- Joins a carbon tube to a universal joint, at both ends of a printer's six arms.
- Datum: the joint's centre; the tube leaves along X, the pin lies along Y.
- Tube: 5 mm outside, its end 12 mm from the datum, joined for good. Length between joint centres is set by a jig.
- Pin: journals of 4.97 mm on the −Y side and 4.47 mm on the +Y side. The fork turns on them. The pin's head starts at Y −7.9.
- Between the journals sits a block 9.6 mm wide along Y. As the fork swings 30° each way, the block's corners reach 6.8 mm toward the tube.
- Load: 30 N along the tube, push and pull.
- It moves fast all day, so it should be light. Room temperature at the arms' upper ends; at the lower ends the joint's centre comes down to 37 mm over a bed heated to 110 °C.
- Quantity: 600 a year.

The load runs along the legs, so the layers must too. The fork is printed flat and solid in PETG; for the arms' lower ends that must change to ABS, because of the bed's heat.

It is 15.4 mm wide with a 10 mm slot, which gives 0.2 mm beside the block on each side and legs of 2.7 mm. The slot ends 8.5 mm from the pin, clear of the block's corners. At the larger hole a leg keeps (8 − 5) × 2.7 = 8.1 mm², so half of 30 N makes 1.9 MPa.

The pin's holes are reamed in line to 5 and 4.5 mm, for 0.03 mm of play. Located on them, the tube's socket is drilled 5.2 mm wide and 11.2 mm deep. That leaves 0.1 mm all round for epoxy and 0.2 mm of end room, so the jig sets the arm's length, not the tube. The bond carries 30/(π × 5 × 11) = 0.17 MPa.

A lower fork faces the bed at 110 °C (383 K) with its underside and the room at 25 °C (298 K) with its top. By radiation alone it would settle at ((383⁴ + 298⁴)/2)^¼ = 348 K, or 75 °C, and the air it moves through keeps it cooler, by an amount not worked out here. PETG under load starts to give near 70 °C, so it can't be counted on there. The six lower forks of each printer must be printed in ABS, which stands about 85 °C; the epoxy must be one rated for 80 °C.

Toward the tube the body tapers to 8 mm square with chamfered edges, to save weight.

The part in build123d (millimetres):

```python
"""Fork. It swings about Y; the tube leaves along X."""

import math
from build123d import *

EDGE_BREAK = 0.3
JOINT_PLAY = 0.2  # of a fork along its pin: square to the rod, so it doesn't move the nozzle
BLOCK_W = 9.6
FORK_L, FORK_W, FORK_T, FORK_CROTCH, FORK_CHAMFER = 23, 15.4, 8, 8.5, 1.5
FORK_HOLES = (5, 4.5)
TUBE_START = 12
SOCKET_D, SOCKET_END_ROOM = 5.2, 0.2  # drilled, for a glue line of 0.1 and a tube that is cut a little long
SOCKET_L = FORK_L - TUBE_START + SOCKET_END_ROOM
UP = (Align.CENTER, Align.CENTER, Align.MIN)
X = Vector(1, 0, 0)
Y = Vector(0, 1, 0)


def facing(point, axis, x_dir=None):
    """The place at point whose Z lies along axis."""
    return Location(Plane(point, x_dir=x_dir or (Y if abs(Vector(axis).X) > 0.9 else X), z_dir=axis))


def peg(point, axis, d, length, mode=Mode.ADD):
    """A cylinder from point along axis."""
    with Locations(facing(point, axis)):
        Cylinder(d / 2, length, align=UP, mode=mode)


def hole(point, axis, d, depth, lead_in=0):
    """A flat-bottomed hole from point along axis, its mouth chamfered by lead_in."""
    peg(point, axis, d, depth, Mode.SUBTRACT)
    if lead_in:
        with Locations(facing(point, axis)):
            Cone(d / 2 + lead_in, d / 2, lead_in, align=UP, mode=Mode.SUBTRACT)


def drill_point(d):
    return d / 2 / math.tan(math.radians(59))


def drilled_hole(point, axis, d, depth, lead_in=0):
    """A blind hole from point along axis, which ends in the drill's point."""
    hole(point, axis, d, depth, lead_in)
    with Locations(facing(Vector(point) + axis * depth, axis)):
        Cone(d / 2, 0, drill_point(d), align=UP, mode=Mode.SUBTRACT)


with BuildPart() as fork:
    with BuildSketch():
        Polygon((-FORK_T / 2, -FORK_W / 2), (FORK_CROTCH, -FORK_W / 2), (FORK_L, -FORK_T / 2), (FORK_L, FORK_T / 2), (FORK_CROTCH, FORK_W / 2), (-FORK_T / 2, FORK_W / 2), align=None)
    extrude(amount=FORK_T / 2, both=True)
    with BuildSketch(Plane.XZ):
        with Locations((FORK_L, 0)):
            SlotCenterToCenter(2 * FORK_L, FORK_T)
    extrude(amount=FORK_W, both=True, mode=Mode.INTERSECT)
    flanks = fork.edges().filter_by(GeomType.LINE).filter_by(lambda e: FORK_CROTCH + 1 < e.center().X < FORK_L - 1)
    chamfer(flanks, FORK_CHAMFER)
    with BuildSketch():
        RectangleRounded(2 * FORK_CROTCH, BLOCK_W + 2 * JOINT_PLAY, 1)
    extrude(amount=FORK_T, both=True, mode=Mode.SUBTRACT)
    for side, d in zip((-1, 1), FORK_HOLES):
        hole((0, 0, 0), side * Y, d, FORK_W)
    drilled_hole((FORK_L, 0, 0), -X, SOCKET_D, SOCKET_L, EDGE_BREAK)

result = fork.part
```
